Two shear blades cross on this bolt, and it also sets the play between them. Measure from the seat under its head.

From 0 to 5.5 mm is the upper blade, with a 6.1 mm reamed hole; it swings 23° against the lower one at every stroke. From 5.5 to 11 mm is the lower blade, tapped M6 and countersunk to 7.6 mm at its upper face. A lock nut, M6 and 7 mm high, is jammed against the lower blade from 11 to 18 mm.

If the jaws jam, the blades push sideways in opposite directions with 5.6 kN, at the plane 5.5 mm below the head. Users take up wear on site with a 10 mm spanner, so the bolt must hold its setting while the nut is tightened. It works in rain, with occasional oil. We build 200,000 tools a year, with one bolt in each.

The upper blade must turn on a smooth shank while the lower one holds the thread, so the plain length is 5.5 mm, exactly the upper blade's thickness. The M6 thread takes the remaining 14.5 mm of a 20 mm shank. That leaves 2 mm beyond the nut, including a 0.5 mm chamfer to start it.

The thread begins at the shear plane, so its stress area counts: 5600/20.1 = 280 N/mm². I use 42CrMo4 hardened to class 10.9, which leaves good margin.

The head is a hexagon 10 mm across flats and 3.5 mm high, with its top corners chamfered, so a spanner can hold the bolt while the nut is jammed. Cold heading, trimming the hexagon and rolling the thread suit the volume and waste little steel. The bolt is blackened, which holds a film of oil.

CAD program (FreeCAD, mm):

```python
"""Centre bolt."""

from math import cos, radians, sin, tan

import FreeCAD as App
import Part
from FreeCAD import Vector

BOLT_D = 6
BOLT_AF, BOLT_H, CROWN = 10, 3.5, 0.48  # the radius of a hexagon's flat top, as a share of its width
BOLT_L = 20
TIP_CHAMFER = 0.5


def shank(d, length):
    """The corners of a shank's half section, from its tip to the head."""
    return [
        Vector(0, 0, -length),
        Vector(d / 2 - TIP_CHAMFER, 0, -length),
        Vector(d / 2, 0, TIP_CHAMFER - length),
        Vector(d / 2, 0, 0),
    ]


def hexagon(flats, height):
    """A hexagon on z = 0, its top corners chamfered at 30 degrees."""
    top = CROWN * flats
    cone = Part.makeCone(top + height / tan(radians(30)), top, height)
    r = flats / cos(radians(30)) / 2
    corners = [Vector(r * cos(radians(a)), r * sin(radians(a)), 0) for a in range(0, 360, 60)]
    outline = Part.makePolygon(corners + corners[:1])
    return Part.Face(outline).extrude(Vector(0, 0, height)).common(cone)


origin = Vector(0, 0, 0)
section = Part.Face(Part.makePolygon([origin, *shank(BOLT_D, BOLT_L), origin]))
bolt = (
    section.revolve(origin, Vector(0, 0, 1), 360)
    .fuse(hexagon(BOLT_AF, BOLT_H))
    .removeSplitter()
)

result = bolt
Part.show(result)
```
